An induction motor of 4 kW needs a set of short-circuited conductors in its rotor; this part is all of them.

1. The steel core is 120 mm long and 85.2 mm across. It has 20 closed slots of 78 mm² between radii 24.6 and 41.8 mm, twisted by 15° from end to end, like a right-hand thread. They must be filled completely.
2. All conductors are joined at both ends, with low resistance: slip at full load may be 5% at most.
3. Around the ends, slot insulation stands out at radius 44 mm. Inside, the shaft has a collar of 39 mm diameter. There is 45 mm of free length beyond each face.
4. The motor is sealed, so the air inside should be kept moving over the coil ends.
5. The rotor turns at 2,880 rpm and is balanced after assembly; weights need somewhere to go.
6. The foundry pours aluminium casting alloys, but no pure aluminium. It makes 20,000 rotors a year.

Twisted, closed slots can't take loose bars, so the cage is cast through the core in a gravity die. A356 is a casting alloy with only 39% of copper's conductivity, and the end rings have to make up for it.

With 20 bars and two poles, a ring carries 1 / (2 sin 9°) = 3.2 times the current of a bar. At equal current density it would need 250 mm². I make it about 510 mm², 24 mm thick between radii 20 and 41.9 mm, which halves the density. That clears the collar by 0.5 mm and the insulation by 1.5 mm at the tightest place.

Each ring carries ten vanes, 10 mm high, which stir the air. Between them stand ten pegs, 5 mm high, for balance weights. The end is 34 mm long in all. Two flats on the rim, opposite each other, give a land for cutting off the gate and its counterweight. Rings, vanes and pegs taper so that the die plates draw off.

The part in FreeCAD (millimetres):

```python
"""Rotor cage."""

import math
import FreeCAD as App
import Part
from FreeCAD import Vector

CORE_L = 120
BARS, SKEW, BAR_IN, BAR_IN_R, BAR_OUT, BAR_OUT_R = 20, 15, 26, 1.35, 38.5, 3.3
RING_IN, RING_OUT, RING_T, GATE_W, GATE_H = 20, 41.9, 24, 12, 17
VANES, VANE_H, PEG_R = 10, 10, 32
Z = Vector(0, 0, 1)


def rectangle(length, width, z, radius=0):
    """A centred rectangular wire at height z, with rounded corners if a radius is given."""
    x, y = length / 2 - radius, width / 2 - radius
    corners = [Vector(x, y, z), Vector(-x, y, z), Vector(-x, -y, z), Vector(x, -y, z)]
    if radius == 0:
        return Part.makePolygon(corners + corners[:1])
    arcs = [Part.makeCircle(radius, c, Z, 90 * i, 90 * (i + 1)) for i, c in enumerate(corners)]
    edges = []
    for i, arc in enumerate(arcs):
        following = arcs[(i + 1) % 4]
        edges += [arc, Part.makeLine(arc.Vertexes[-1].Point, following.Vertexes[0].Point)]
    return Part.Wire(edges)


def tapered_block(length, width, height, taper, radius=0):
    """A block on z = 0 whose sides lean inwards by the taper angle."""
    inset = height * math.tan(math.radians(taper))
    bottom = rectangle(length, width, 0, radius)
    top = rectangle(length - 2 * inset, width - 2 * inset, height, radius - inset if radius else 0)
    return Part.makeLoft([bottom, top], True, True)


def polar(shape, count):
    """Copies of a shape, evenly spaced about z."""
    return [shape.rotated(Vector(), Z, 360 * k / count) for k in range(count)]


def rotor_bars():
    """Pear-shaped bars, twisted by SKEW degrees over the core's length."""
    a, b = Vector(BAR_OUT, -BAR_OUT_R, 0), Vector(BAR_OUT, BAR_OUT_R, 0)
    c, d = Vector(BAR_IN, BAR_IN_R, 0), Vector(BAR_IN, -BAR_IN_R, 0)
    section = Part.Wire([
        Part.Arc(a, Vector(BAR_OUT + BAR_OUT_R, 0, 0), b).toShape(),
        Part.makeLine(b, c),
        Part.Arc(c, Vector(BAR_IN - BAR_IN_R, 0, 0), d).toShape(),
        Part.makeLine(d, a),
    ])
    spine = Part.Wire([Part.makeLine(Vector(0, 0, 0), Vector(0, 0, CORE_L))])
    helix = Part.makeHelix(CORE_L * 360 / SKEW, CORE_L, 1)
    sweep = Part.BRepOffsetAPI.MakePipeShell(spine)
    sweep.setAuxiliarySpine(helix, False, 0)
    sweep.add(section)
    sweep.build()
    sweep.makeSolid()
    return polar(sweep.shape(), BARS)


def end_ring():
    """A short-circuit ring with its stirring vanes and balancing pegs."""
    ring = Part.makeCone(RING_OUT, RING_OUT - 0.5, RING_T)
    ring = ring.cut(Part.makeCone(RING_IN, RING_IN + 0.7, RING_T))
    ring = ring.makeFillet(1, [e for e in ring.Edges if e.CenterOfMass.z > RING_T - 0.01])

    # the land on which the gate is cut off, and its twin for balance
    land = tapered_block(4, GATE_W + 0.4, GATE_H + 0.1, 1.1)
    lands = polar(land.translated(Vector(RING_OUT - 1.9, 0, 0)), 2)

    vane = tapered_block(14, 4.5, VANE_H, 2, 1.5)
    vanes = polar(vane.translated(Vector(PEG_R, 0, RING_T)), VANES)

    peg = Part.makeCone(2.3, 2, VANE_H / 2, Vector(PEG_R, 0, RING_T))
    pegs = polar(peg.rotated(Vector(), Z, 180 / VANES), VANES)

    return ring.multiFuse(lands + vanes + pegs).removeSplitter()


end = end_ring()
lower = end.rotated(Vector(), Vector(1, 0, 0), 180)
upper = end.translated(Vector(0, 0, CORE_L))

result = lower.multiFuse([upper] + rotor_bars())
Part.show(result)
```
